- Lies between a flat electric heater and the outside of a chamber's roof or floor, and spreads the heat over the wall.
- Datum: the heater's middle, with x across the chamber.
- Heater: 375 W, wound over 230 × 114.
- Wall: stainless steel 304, 3.42 thick, flat for 385 along x. Two ribs bound the place, 150 apart in y.
- Four M6 studs stand on the wall at x ±85, y ±30. Each carries a ceramic bush of 10 mm outside diameter. Nuts clamp heater and spreader to the wall.
- Heater terminals lie close under the lagging, so the spreader may be at most 3.9 thick.
- Wall up to 265 °C, heater up to 320 °C; dry air.
- Two per oven, 1200 a year.

Stainless steel spreads heat badly, so the wall would be hot under the winding and cool beside it. Aluminium 1050 conducts about 14 times better. At 3.04 mm it carries some 12 times as much heat sideways as the wall does.

The plate is 380 × 142, nearly all the flat there is, with 4 mm free at each rib. Over that area 375 W is 0.7 W/cm², against 1.4 over the winding alone.

The holes are 11 for the 10 mm bushes. Aluminium outgrows the wall by about 0.13 mm between the middle and a stud row, and 0.5 of play all round takes that up. A flat blank with four holes and 5 mm corners needs only the laser, and no finish.

The model, in CadQuery:

```python
"""Long spreader."""

import cadquery as cq

T_PLATE = 3.04
HEATER_STUDS = (85, 30)
STUD_BUSH = 10
SPREADER_HOLE = STUD_BUSH + 1
SPREADER_LONG = 380
SPREADER_WIDTH = 142


def corners(x, y):
    return [(-x, -y), (x, -y), (-x, y), (x, y)]


def spreader(length):
    return (
        cq.Workplane("XY")
        .box(length, SPREADER_WIDTH, T_PLATE, centered=(True, True, False))
        .edges("|Z")
        .fillet(5)
        .faces(">Z")
        .workplane(origin=(0, 0, T_PLATE))
        .pushPoints(corners(*HEATER_STUDS))
        .hole(SPREADER_HOLE)
    )


result = spreader(SPREADER_LONG)
```
